This part joins the upright shoulder pivot of a wearable arm support to the arm's hinge beside the wearer's left shoulder. At the pivot it sits on a 42 mm disc with a 10 mm spigot and four M4 screws on a 24 mm circle, at 16°, 136°, 216° and 296° from straight outward, counted toward the back, and 28.5 mm outward it takes an M12 × 1 lock sleeve. Its outer side leans 19° from the pivot axis. Measured there from the housing's inner front corner, 98 mm out from the axis, 41 mm forward and 9 mm above the disc, the leg's outer face lies 5 mm outward and the hinge axis is 78 mm down and 11 mm forward; M4 screws hold a hinge plate at (38, 6), (65, 13.5), (67, 23.5) and (81, 17.5) mm down and back, roller pins at (23, 14) and (50, 15), and lever studs at (54, 43) and (31, 51). The leg also shuts the seats of the rubber stops in the hinge plate's underside. A snagged arm loads it with 31 N m; 500 a year.

Two flat faces at an angle call for one bent plate. I cut it by laser from 6 mm 5052-H32 and bend it once, by 71°, over a 9 mm inside radius.

The top flares from a round seat over the disc to 60 mm at the leg. Between the disc and the leg, its narrowest section is at the lock's thread, where about 37 mm of width remains: 31,000 / (37 × 6² / 6) = 140 MPa, under a yield of about 190.

A notch in the leg's front edge has a 22 mm radius about the hinge axis. It clears the moving hinge and locates the hinge plate while its four screws are tightened. All M4 holes are countersunk, from above on the top and from the wearer's side on the leg, so that no head stands out. The spigot's hole is reamed and the M12 tapped in the drilling jig after bending, because both must sit true to the leg. The roller pin's hole at (23, 14) is drilled there too: its edge lies only 5 mm from the bend, which would pull a laser-cut hole out of round. Powder coat protects the plate from sweat; the spigot's hole and the thread are plugged for it, as the coat would close them.

CAD program (FreeCAD, mm):

```python
"""Bracket left. The origin is on the pivot axis, in the underside that lies on the disc: x outward, y back, z up. The leg's corner is at (98, -41, 9)."""

import FreeCAD as App
import Part
from FreeCAD import Vector
from math import acos, atan2, cos, degrees, radians, sin, tan

SWING_FORWARD, SWING_PARK, SWING_END = -60, 95, 98  # the raised arm points straight out to the side at 76
LEG_AT, LEG_TILT = (98, -41), 19  # the housing's inner front corner, and its splay
HINGE_AT = (78, -11)  # in the housing: down, back
FLEX = 13
FLEX_DOWN = -30
PLATE_BEND_R = 9
DISC_D = 42
SPIGOT_D = 10
SHAFT_PCD, SCREW_ANGLES = 24, (-140, -60, 60, 140)  # uneven, so that each piece fits one way only
SWING_MIDDLE = (SWING_FORWARD + SWING_END) / 2
LOCK_R = 28.5
SLEEVE_D = 12
BRACKET_T, LEG_OUT, SKIN_T, HOUSING_W = 6, 5, 3, 60
LEG_IN, TOP_Z, FLARE_END = LEG_OUT - BRACKET_T, BRACKET_T + SKIN_T, LEG_AT[0] - 8
NOTCH_R, LEG_TOE = 22, 25  # a notch in the leg locates the hinge plate; the leg's toe reaches so far along the lower stop pad
LEG_HEEL = [(86, 33, 5), (56, 58, 8)]
PLATE_SCREWS = [(38, 6), (65, 13.5), (67, 23.5), (81, 17.5)]
PAD_L = 10
ROLLERS_AT = [(23, 14), (50, 15)]
LEVER_AT = (54, 43)
LEVER_THROW = 135
LEVER_STOP_AT = 22
STUD_D = 8
HANDLE_BACK = 6.5
LINK_W = 18
LEAD_IN = 0.3
CLEAR = {3: 3.4, 4: 4.5}
SUNK_HEAD = {3: 6.72, 4: 8.96}  # ISO 10642

X_DIR, Y_DIR, Z_DIR = Vector(1, 0, 0), Vector(0, 1, 0), Vector(0, 0, 1)


def outline(corners, z=0):
    """A face at height z through corners (x, y, radius)."""
    points, marks = [Vector(x, y, z) for x, y, _ in corners], []
    for k, at in enumerate(points):
        back = (points[k - 1] - at).normalize()
        on = (points[(k + 1) % len(points)] - at).normalize()
        half = back.getAngle(on) / 2
        cut = corners[k][2] / tan(half)
        crown = at + (back + on).normalize() * (cut * (1 - sin(half)) / cos(half))
        marks.append((at + back * cut, crown, at + on * cut))
    edges = []
    for last, mark in zip(marks[-1:] + marks[:-1], marks):
        edges.append(Part.LineSegment(last[2], mark[0]).toShape())
        if (mark[0] - mark[2]).Length > 1e-6:
            edges.append(Part.Arc(*mark).toShape())
    return Part.Face(Part.Wire(edges))


def polar(radius, angle):
    return Vector(radius * cos(radians(angle)), radius * sin(radians(angle)), 0)


def pos(x, y, z=0):
    return App.Placement(Vector(x, y, z), App.Rotation())


def rot(axis, angle):
    return App.Placement(Vector(0, 0, 0), App.Rotation(axis, angle))


SIDE_IN_BRACKET = pos(*LEG_AT, TOP_Z) * rot(Y_DIR, 90 - LEG_TILT)
ARM_IN_SIDE = pos(*HINGE_AT) * rot(Z_DIR, -FLEX)
FLIP = rot(X_DIR, 180)
SHAFT_SCREWS = [polar(SHAFT_PCD / 2, angle + SWING_PARK - SWING_MIDDLE) for angle in SCREW_ANGLES]
LEVER_STOP = App.Rotation(Z_DIR, LEVER_THROW).multVec(Vector(LEVER_STOP_AT, HANDLE_BACK + STUD_D / 2, 0))
LEVER_STUDS = [LEVER_AT, (LEVER_AT[0] + LEVER_STOP.x, LEVER_AT[1] + LEVER_STOP.y)]
LOWER_STOP = ARM_IN_SIDE * rot(Z_DIR, -FLEX_DOWN) * pos(0, LINK_W / 2 + PAD_L)

# the undersides of top and leg meet at the root; the bend starts and ends at a setback from it
ROOT_DOWN = (TOP_Z + LEG_IN * sin(radians(LEG_TILT))) / cos(radians(LEG_TILT))
LEG_ROOT = SIDE_IN_BRACKET.multVec(Vector(ROOT_DOWN, -LEG_AT[1], LEG_IN))
SETBACK = PLATE_BEND_R * tan(radians(90 - LEG_TILT) / 2)
BEND_X, LEG_START = LEG_ROOT.x - SETBACK, ROOT_DOWN + SETBACK
FRONT_Y, BACK_Y = LEG_AT[1], LEG_AT[1] + HOUSING_W


def make_top():
    """The top of the bracket: round about the pivot, and flaring to the housing."""
    r = DISC_D / 2 + 1
    corners = [Vector(FLARE_END, FRONT_Y, 0), Vector(FLARE_END, BACK_Y, 0)]
    front, back = [polar(r, degrees(atan2(c.y, c.x) + hand * acos(r / c.Length))) for c, hand in zip(corners, (-1, 1))]
    sides = Part.makePolygon([front, corners[0], Vector(BEND_X, FRONT_Y, 0), Vector(BEND_X, BACK_Y, 0), corners[1], back])
    arc = Part.Arc(back, Vector(-r, 0, 0), front).toShape()
    return Part.Face(Part.Wire(sides.Edges + [arc])).extrude(Vector(0, 0, BRACKET_T))


def make_bend():
    section = Part.Face(Part.makePolygon([
        Vector(BEND_X, FRONT_Y, 0),
        Vector(BEND_X, BACK_Y, 0),
        Vector(BEND_X, BACK_Y, BRACKET_T),
        Vector(BEND_X, FRONT_Y, BRACKET_T),
        Vector(BEND_X, FRONT_Y, 0),
    ]))
    return section.revolve(Vector(BEND_X, 0, -PLATE_BEND_R), Y_DIR, 90 - LEG_TILT)


def make_leg():
    root, toe = [LOWER_STOP.multVec(Vector(along, 0, 0)) for along in (0, LEG_TOE)]
    face = outline([(LEG_START, 0, 0), (root.x, 0, 0), (root.x, root.y, 0), (toe.x, toe.y, 1.5), *LEG_HEEL,
                    (19, HOUSING_W, 10), (LEG_START, HOUSING_W, 0)], LEG_IN)
    leg = face.extrude(Vector(0, 0, BRACKET_T))
    notch = Part.makeCylinder(NOTCH_R, BRACKET_T + 2, Vector(*HINGE_AT, LEG_IN - 1))
    return leg.cut(notch).transformed(SIDE_IN_BRACKET.toMatrix())


def bracket_holes():
    """Each hole's mouth, diameter and countersink."""
    screws = [pos(p.x, p.y, BRACKET_T) for p in SHAFT_SCREWS]
    screws += [SIDE_IN_BRACKET * pos(*p, LEG_IN) * FLIP for p in PLATE_SCREWS + LEVER_STUDS + ROLLERS_AT]
    return [(FLIP, SPIGOT_D, SPIGOT_D + 2 * LEAD_IN), (pos(LOCK_R, 0) * FLIP, SLEEVE_D, SLEEVE_D + 0.2),
            *((place, CLEAR[4], SUNK_HEAD[4]) for place in screws)]


def countersunk_hole(place, d, mouth):
    """A hole down from its mouth, with a 90 degree countersink."""
    down = Vector(0, 0, -1)
    drill = Part.makeCylinder(d / 2, BRACKET_T + 1, Vector(0, 0, 0), down)
    sink = Part.makeCone(mouth / 2, d / 2, (mouth - d) / 2, Vector(0, 0, 0), down)
    return drill.fuse(sink).transformed(place.toMatrix())


def make_bracket_left():
    bracket = make_top().multiFuse([make_bend(), make_leg()]).removeSplitter()
    for place, d, mouth in bracket_holes():
        bracket = bracket.cut(countersunk_hole(place, d, mouth))
    return bracket


result = make_bracket_left()
Part.show(result)
```
